When a pool robot's pump stops, the dirt in its filter must not fall back out through the intakes. Each of the two intakes needs a non-return closure; 40,000 a year.

The intake is an upright duct with a flat top rim. Its opening is 18 × 120 mm, and the rim is 2.5 mm wide. Take the opening's centre as datum. Three pegs, 3.2 mm in diameter and 3.6 mm high, stand beside one long edge, 17 mm from the centre and 45 mm apart, the middle one on the cross axis. Push-on clips, 9.7 mm across and 1.3 mm thick, go on them.

Water flows up through each intake at about 1 m/s, with leaves and grit, and should lift the closure to about 45°. A felt filter wall stands 23.6 mm from the centre, on the side away from the pegs. The robot is used in chlorinated water of 5 to 35 °C and stored dry.

A flat rubber sheet can be closure, hinge and seal in one piece, so there is no pin to jam with grit. I cut it on a steel-rule die from 1.5 mm EPDM, which stands chlorine and stays flexible.

The sheet is 33 × 125 mm with 4 mm corners. It covers the opening by 2 mm along the free edge and 2.5 mm at both ends, so it rests on the rim all round and can't be sucked into the duct.

Three 3 mm holes go over the 3.2 mm pegs and grip them lightly until the clips are on. Clip and sheet together take 2.8 of the pegs' 3.6 mm.

The clips end about 3 mm short of the opening. The rubber bends along that strip, and some 23 mm of it swings up in the flow. When the pump stops, its stiffness and weight lay it back on the rim. Whether 1 m/s lifts it to the full 45° is to be tested.

CAD program (CadQuery, mm):

```python
"""Intake flap. The opening's centre is at x = 60, y = 32, the pegs lie on its -x side, and the sheet rests on the rim at z = 0."""

import cadquery as cq

SKIN = 2.5
INTAKE_X = 60
INTAKE_Y = 32
INTAKE_W = 18
INTAKE_L = 120
INTAKE_PEG_X = 43
INTAKE_PEGS = [INTAKE_Y + k * 45 for k in (-1, 0, 1)]
INTAKE_FLAP_T = 1.5
FLAP_HOLE = 3


def flap(x0, x1, y0, y1, r, pegs, thickness):
    return (
        cq.Workplane("XY")
        .moveTo((x0 + x1) / 2, (y0 + y1) / 2)
        .rect(x1 - x0, y1 - y0)
        .extrude(thickness)
        .edges("|Z")
        .fillet(r)
        .cut(cq.Workplane("XY").pushPoints(pegs).circle(FLAP_HOLE / 2).extrude(thickness))
    )


def make_intake_flap():
    return flap(
        INTAKE_PEG_X - 5,
        INTAKE_X + INTAKE_W / 2 + 2,
        INTAKE_Y - INTAKE_L / 2 - SKIN,
        INTAKE_Y + INTAKE_L / 2 + SKIN,
        4,
        [(INTAKE_PEG_X, y) for y in INTAKE_PEGS],
        INTAKE_FLAP_T,
    )


result = make_intake_flap()
```
